An incubator's outer door seals against a flat steel frame and is held shut only by magnets in its gasket. This piece is one upright side of that gasket.

Sizes are from the line of screws that holds the door's plastic inner skin.
- The skin's rim is 2 mm thick. Its edge lies 8 mm outside the line. The door's steel flange is behind it.
- Screw heads, 6.6 mm wide and 2.9 high, stand on the rim along the line and must stay reachable.
- The frame is 12 mm from the rim's face, give or take 1 mm.
- The magnet strip is 9 x 2.5 mm and must come close to the frame.
- Inward the rim runs for 11 mm, the last 3 mm rounded off; outward the door ends at 16 mm.
- At both ends it joins a cross piece of like section at a right angle; the screw lines of the two cross pieces are 691 mm apart.
- It is replaced without glue. 4,000 a year.

One constant section does everything here, so I extrude it in soft TPE, cut it to length with 45° mitres and weld the corners hot.

The outer side wraps the rim's edge, and a foot 1 mm thick goes behind it. The skin's own screws clamp that foot against the door's flange, so no glue is needed. The inner side only rests on the rim. It lifts to reach the screws, whose heads sit in a tunnel 7.6 mm wide and 3.3 high.

The section is 18 mm wide and stands 12 mm above the rim. Halfway up, both sides fold inward as bellows with 0.6 mm walls, so the magnet can pull the face onto a frame that is 1 mm nearer or further. The magnet's pocket is 9 x 2.5 mm, with only 0.5 mm of TPE between it and the steel, since the pull falls off fast with distance. The strip slides in from the end, and the welded mitre shuts it in.

The part in CadQuery (millimetres):

```python
"""Long gasket."""

import cadquery as cq

FRONT = 67
DOOR_T = 52
PANEL_T = 2
GASKET_FOOT = 1
GASKET_Y = 345.5
GASKET_W = 18
GASKET_H = FRONT - DOOR_T - GASKET_FOOT - PANEL_T  # its magnets pull it onto the frame, and its bellows take up 1 either way
GASKET_SECTION, *GASKET_ROOMS = [half + [(-y, z) for y, z in reversed(half)] for half in (
    [(3.8, 3.3), (3.8, 0), (9, 0), (9, 4), (5, 6), (9, 8), (8.6, 10), (6.5, GASKET_H)],
    [(4.5, GASKET_H - 3), (4.5, GASKET_H - 0.5)],  # the magnet's pocket
    [(7.6, 4), (3.6, 6), (7.6, 8)])]  # bellows with 0.6 walls
GASKET_SECTION[2:3] = [(8, 0), (8, -PANEL_T), (2, -PANEL_T), (2, -PANEL_T - GASKET_FOOT), (9, -PANEL_T - GASKET_FOOT)]
half = GASKET_Y

gasket = cq.Workplane("YZ").polyline(GASKET_SECTION).close()
for room in GASKET_ROOMS:
    gasket = gasket.polyline(room).close()
gasket = gasket.extrude(half + GASKET_W, both=True)

# mitred ends
mitre = (
    cq.Workplane("XY")
    .polyline([
        (-half + GASKET_W, -GASKET_W),
        (half - GASKET_W, -GASKET_W),
        (half + GASKET_W, GASKET_W),
        (-half - GASKET_W, GASKET_W),
    ])
    .close()
    .extrude(2 * GASKET_H, both=True)
)

result = gasket.intersect(mitre)
```
